- Supports the outer half of a rubber track where it wraps round its driving sprocket, and guides the track sideways.
- z = 0 is the sprocket's outer face; z runs outward. The sprocket is 12 mm thick and drives the belt itself.
- The belt's inside must lie at 278 mm diameter. The belt reaches to z 68.
- Guide lugs on the belt's inside are 35 mm wide and 14 mm high, centred at z -6.
- The sprocket has M6 threads: 12 on 107 mm radius, from 0 degrees, and 6 on 73 mm radius, from 15 degrees.
- A fixed bearing housing, 118 mm across, reaches in from outside to z 44.5. A fixed plate stands at z 76.
- Belt pull up to 6.4 kN; up to 55 rpm; grit and water.
- 100 pieces a year.

Pressure on this part is low. If the 6.4 kN pull lay on this drum's 52 mm running face alone, it would be 6,400 / (139 x 52) = 0.9 MPa. Polyethylene carries that, sheds grit and doesn't rust. I turn it from thick-walled tube, 66 mm long, which supports the belt to within 2 mm of its edge.

The first 14 mm are stepped down to 244 mm diameter. That step is one flank of the lug groove: it stands 2.5 mm beside the lugs and 3 mm below their tips. The 126 mm bore clears the bearing housing by 4 mm all round.

Plastic creeps under screw heads. The 18 holes are therefore 10.1 mm, for steel sleeves 60 mm long that take the clamping force, and counterbores 13 mm wide and 6 mm deep let washers bear on the sleeves. The heads stand slightly proud, still well inside the fixed plate.

The model, in CadQuery:

```python
"""Outer drum."""

import cadquery as cq

LEAD = 0.8  # lead-in chamfer on turned edges
DRUM_D = 278
GROOVE_STEP, GROOVE_DEPTH, DRUM_BORE, DRUM_CBORE = 14, 17, 126, 13
SPACER_HOLE = 10.1
OUTER_DRUM_T = 66
DRUM_GRIP = 60
DRUM_RINGS = [(107, 12, 0), (73, 6, 15)]  # radius, screws, first angle

t = OUTER_DRUM_T
grip = DRUM_GRIP
outer_r = DRUM_D / 2
groove_r = outer_r - GROOVE_DEPTH
bore_r = DRUM_BORE / 2

section = [
    (groove_r - LEAD, 0),
    (groove_r, LEAD),
    (groove_r, GROOVE_STEP),
    (outer_r - LEAD, GROOVE_STEP),
    (outer_r, GROOVE_STEP + LEAD),
    (outer_r, t - LEAD),
    (outer_r - LEAD, t),
    (bore_r + LEAD, t),
    (bore_r, t - LEAD),
    (bore_r, LEAD),
    (bore_r + LEAD, 0),
]

wheel = cq.Workplane("XZ").polyline(section).close().revolve(360, (0, 0, 0), (0, 1, 0))

for radius, count, first in DRUM_RINGS:
    wheel = (
        wheel.faces(">Z")
        .workplane(origin=(0, 0, t))
        .polarArray(radius, first, 360, count)
        .cboreHole(SPACER_HOLE, DRUM_CBORE, t - grip)
    )

result = wheel
```
